Microplates stand in a rack, guided by an upright at each corner. Needed is the upright for the two outer corners, which also carries a handle. Datum: the nest's corner at the foot; plates lie toward -x and -y, in mm.

- Guide the plates on the planes x = 0 and y = 0, over a height of 535. Stay within 25 of the corner along both, where the gripper passes.
- The floor below and the frame above have screw holes at (7.4, -8.8) and (-8.8, 7.4).
- The frame's opening lies 0.9 outside the guiding planes and may shift by 0.25. Plates lowered through it must not catch.
- The handle sits on the outer diagonal. Its feet are hollowed to a 17.5 radius about the datum, with screw cores 314 and 444 up. It may carry the whole rack, 115 N.
- Surfaces are wiped with 70% ethanol.
- 1,800 a year.

Every cross-section of this upright is the same except at the ends and the handle's screws, and 1,800 pieces of 535 mm make 963 m a year. That suits an extruded profile in 6063-T6, sawn to length.

The outside is a 17.5 mm radius, which fits the handle's feet. A quarter is cut away for the plate's corner and leaves two guiding faces. The side toward the handle is hollow with 2 mm walls.

A groove 9 mm wide runs up the inner corner, 4 mm deep. The handle's screws start in it, and their heads, 8 mm across and 3.4 mm high, stay clear of the plates. Behind the groove I leave a solid web 10.5 mm wide, so the screws clamp on metal and cannot crush the hollow.

Two screw ports are part of the profile and only need tapping, M4 and 14 mm deep at each end.

The hollow starts at a line square to the outer diagonal, 3.5 mm out from the datum, so both ports sit in solid metal. With only a 9 mm round of metal about each port, the hollow beside it would narrow to 0.5 mm at the groove's wall and 0.9 mm at the guiding face's, and so thin a core would break in the die. A wide chamber stays on each side of the web.

At the top the guiding faces are bevelled by 1.2 mm over 8 mm. The post's end then lies 0.3 mm behind the frame's edge, more than the frame can shift, so no ledge catches a plate.

CAD program (CadQuery, mm):

```python
"""Post. A hollow round profile, notched for the plate's corner; the handle screws go from its groove through its web."""

from math import cos, radians, sin, sqrt
import cadquery as cq

SIDES = (-1, 1)


def polar(r, angle):
    return r * cos(radians(angle)), r * sin(radians(angle))


CLEAR = {2: 2.4, 2.5: 2.9, 3: 3.4, 4: 4.5, 5: 5.5, 6: 6.6, 8: 9}
LEAD_IN = 1.2
LEAD_IN_H = 8
POST_H, POST_R, POST_WALL, POST_WEB, POST_GROOVE = 535, 17.5, 2, 10.5, 4
PORT_D = 3.3
PORT_TAP = 14
CHAMBER_START = 3.5  # out along the diagonal; a hollow round the ports would need too thin a core in the die
POST_PORTS = [polar(11.5, 45 + s * 95) for s in SIDES]
HANDLE_Z = 379
HANDLE_PITCH = 130
HANDLE = cq.Plane(origin=(*polar(POST_GROOVE, 45), HANDLE_Z), xDir=(0, 0, 1), normal=(1, 1, 0))
HANDLE_SCREWS = [(s * HANDLE_PITCH / 2, 0) for s in SIDES]
DIAGONAL = cq.Plane(origin=(0, 0, 0), xDir=(1, 1, 0), normal=(0, 0, 1))


def lead_in():
    """What is milled from the top of the post's inner corner."""
    return (
        cq.Workplane("XY")
        .workplane(offset=POST_H - LEAD_IN_H)
        .moveTo(-POST_R, -POST_R)
        .rect(2 * POST_R, 2 * POST_R)
        .workplane(offset=LEAD_IN_H)
        .moveTo(LEAD_IN - POST_R, LEAD_IN - POST_R)
        .rect(2 * POST_R, 2 * POST_R)
        .loft(combine=False)
    )


def three_quarters(r, corner):
    """A round bar without the quarter below and left of a corner on its diagonal."""
    end = sqrt(r**2 - corner**2)
    return (
        cq.Workplane("XY")
        .moveTo(corner, -end)
        .threePointArc(polar(r, 45), (-end, corner))
        .lineTo(corner, corner)
        .close()
        .extrude(POST_H)
    )


def groove(wall):
    """The groove along the post's corner, with a wall around it."""
    return (
        cq.Workplane(DIAGONAL)
        .center(-POST_GROOVE / 2, 0)
        .rect(3 * POST_GROOVE + 2 * wall, 9 + 2 * wall)
        .extrude(POST_H)
    )


outside = (
    three_quarters(POST_R, 0)
    .cut(groove(0))
    .edges("|Z")
    .edges("<X or <Y")
    .fillet(1)
)
hollow = (
    three_quarters(POST_R - POST_WALL, POST_WALL)
    .cut(groove(POST_WALL).edges("|Z").fillet(POST_WALL))
    .cut(cq.Workplane(DIAGONAL).rect(2 * POST_R, POST_WEB).extrude(POST_H))
    .cut(cq.Workplane(DIAGONAL).center(CHAMBER_START - POST_R, 0).rect(2 * POST_R, 2 * POST_R).extrude(POST_H))
)

ports = cq.Workplane("XY").pushPoints(POST_PORTS).circle(PORT_D / 2).extrude(POST_H)
bottom_taps = cq.Workplane("XY").pushPoints(POST_PORTS).circle(4 / 2).extrude(PORT_TAP)
top_taps = bottom_taps.translate((0, 0, POST_H - PORT_TAP))
handle_holes = cq.Workplane(HANDLE).pushPoints(HANDLE_SCREWS).circle(CLEAR[4] / 2).extrude(POST_R)

post = (
    outside
    .cut(hollow)
    .cut(ports)
    .cut(lead_in())
    .cut(bottom_taps)
    .cut(top_taps)
    .cut(handle_holes)
)

result = post
```
